Bolted behind a press cylinder, this plate carries the servo motor beside the barrel. Origin: the screw's axis on the front face; x points to the motor, y up.

- Bearing block: pilot 104.94 mm, 6 long. Four M10 threads on an 89 mm square start 8 mm below its face, in 16.5 mm recesses. A 104 mm retainer follows behind the pilot.
- Motor, in front: 130 mm flange, 110 mm pilot, four M8 on a 145 mm circle. Its axis moves from x = 171 to 181 to tension a belt.
- Its screws enter two steel bars behind the plate. Four M4 screws at x = 144 and 208, y = ±59 hold these.
- Cover, behind: seven M5 screws at (±30, ±59), (90, ±59), (246, 0); 6 mm dowels at (60, -58.5), (241, 28).

The tensioned belt draws the motor toward the screw with 1.4 kN. Room: 350 x 150 mm. Keep it light; 400 a year.

Two axes must lie square to one face, so all seats and holes are milled from one side of a 6061-T6 plate in one set-up. Aluminium keeps it near 1 kg.

The plate is 315 x 132 x 16 mm. A 105 mm bore takes the pilot and lets the retainer through. The motor's seat is an oblong, 110.1 mm wide with 10 mm of slide, and leaves 11 mm of plate above and below. Four 9 mm slots follow the same slide. Friction holds the motor: four M8 at about 15 kN x 0.15 make 9 kN against 1.4.

The M10 heads pull over open recesses in the block, so the plate must bridge them. Low-head screws sit in a counterbore of only 7.5 mm and leave an 8.5 mm floor.

The M5 threads go right through. The M4 threads and the dowel holes are blind, so the front face stays closed there.

The part in build123d (millimetres):

```python
"""Motor plate."""

import math
from build123d import *

EDGE = 0.5
DRILL_POINT = 118
PITCH = {3: 0.5, 4: 0.7, 5: 0.8, 6: 1, 8: 1.25, 10: 1.5}  # coarse threads
CLEAR = {3: 3.4, 4: 4.5, 5: 5.5, 6: 6.6, 8: 9, 10: 11}  # clearance holes
CBORE = {4: 8, 5: 10, 6: 11, 10: 18}  # counterbores for cap screws
TIE_PITCH, TIE_M = 89, 10  # ISO 15552 size 100: four M10 on an 89 square
PILOT_D = 105
HOUSING_L, HOUSING_H, HOUSING_NEAR, HOUSING_CORNER = 315, 132, 62, 2
PLATE_T = 16
SEAT_AT, SEAT_D, SEAT_SLIDE = 176, 110.1, 10  # servo motor of 130 mm frame: its 110 pilot slides here, four M8 on a 145 circle
MOTOR_PCD, MOTOR_M = 145, 8
BAR_M = 4
BAR_SCREW_PITCH = 64
BAR_TAP_L = 9.5
BAR_DRILL_L = 12
PLATE_CBORE_L = 7.5
COVER_M, COVER_EDGE, COVER_SCREWS_AT = 5, 7, (-30, 30, 90)
DOWEL_IN = 9
DOWELS = ((60, -58.5), (241, 28))
DOWEL_DRILL = 5.8
DOWEL_REAM = 5.97
AXIS_Z = HOUSING_H / 2
HOUSING_FAR = HOUSING_L - HOUSING_NEAR
TIES = [(i * TIE_PITCH / 2, j * TIE_PITCH / 2) for i, j in ((1, 1), (-1, 1), (-1, -1), (1, -1))]
MOTOR_HOLES = [(i * MOTOR_PCD / math.sqrt(8), j * MOTOR_PCD / math.sqrt(8)) for i, j in ((1, 1), (-1, 1), (-1, -1), (1, -1))]
MOTOR_SLOTS = [(SEAT_AT + x, y) for x, y in MOTOR_HOLES]
COVER_SCREWS = [*[(x, AXIS_Z - COVER_EDGE) for x in COVER_SCREWS_AT], (HOUSING_FAR - COVER_EDGE, 0), *[(x, COVER_EDGE - AXIS_Z) for x in COVER_SCREWS_AT[::-1]]]
BAR_SLOTS = [(i * BAR_SCREW_PITCH / 2, AXIS_Z - COVER_EDGE) for i in (1, -1)]
BAR_SCREWS = [(SEAT_AT + side * x, side * y) for side in (1, -1) for x, y in BAR_SLOTS]
LOW = (Align.CENTER, Align.CENTER, Align.MIN)


def bore(d, z0, z1):
    with Locations((0, 0, z0)):
        Cylinder(d / 2, z1 - z0, align=LOW, mode=Mode.SUBTRACT)


def drilled(d, depth, core=None, core_depth=None):
    """A blind hole with the drill's point, down from each current location. With core it is drilled to that size first, then tapped or reamed to d."""
    core, core_depth = core or d, core_depth or depth
    point = core / 2 / math.tan(math.radians(DRILL_POINT / 2))
    Cylinder(d / 2, depth, align=(Align.CENTER, Align.CENTER, Align.MAX), mode=Mode.SUBTRACT)
    with Locations(Location((0, 0, 0), (180, 0, 0))):
        Cylinder(core / 2, core_depth, align=LOW, mode=Mode.SUBTRACT)
        with Locations((0, 0, core_depth)):
            Cone(core / 2, 0, point, align=LOW, mode=Mode.SUBTRACT)


def tapped(m, depth, drill_depth):
    drilled(m, depth, m - PITCH[m], drill_depth)


def under(points, z):
    """Locations on a face at z that looks down."""
    return [Location((x, y, z), (180, 0, 0)) for x, y in points]


def housing_outline():
    with BuildSketch() as outline:
        with Locations((HOUSING_L / 2 - HOUSING_NEAR, 0)):
            Rectangle(HOUSING_L, HOUSING_H)
        chamfer(outline.vertices(), HOUSING_CORNER)
    return outline.sketch


with BuildPart() as plate:
    extrude(housing_outline(), -PLATE_T)
    bore(PILOT_D, -PLATE_T, 0)
    with BuildSketch():
        with Locations((SEAT_AT, 0)):
            SlotCenterToCenter(SEAT_SLIDE, SEAT_D)
    extrude(amount=-PLATE_T, mode=Mode.SUBTRACT)
    chamfer(plate.edges().group_by(Axis.Z)[0] + plate.edges().group_by(Axis.Z)[-1], EDGE)
    with BuildSketch():  # the motor slides to tighten the belt
        with Locations(*MOTOR_SLOTS):
            SlotCenterToCenter(SEAT_SLIDE, CLEAR[MOTOR_M])
    extrude(amount=-PLATE_T, mode=Mode.SUBTRACT)
    with Locations(*under(BAR_SCREWS, -PLATE_T)):
        tapped(BAR_M, BAR_TAP_L, BAR_DRILL_L)
    with Locations(*under(TIES, -PLATE_T)):
        CounterBoreHole(CLEAR[TIE_M] / 2, CBORE[TIE_M] / 2, PLATE_CBORE_L)
    with Locations(*COVER_SCREWS):
        Hole(COVER_M / 2)
    with Locations(*under(DOWELS, -PLATE_T)):
        drilled(DOWEL_REAM, DOWEL_IN, DOWEL_DRILL, DOWEL_IN + 1)

result = plate.part
```
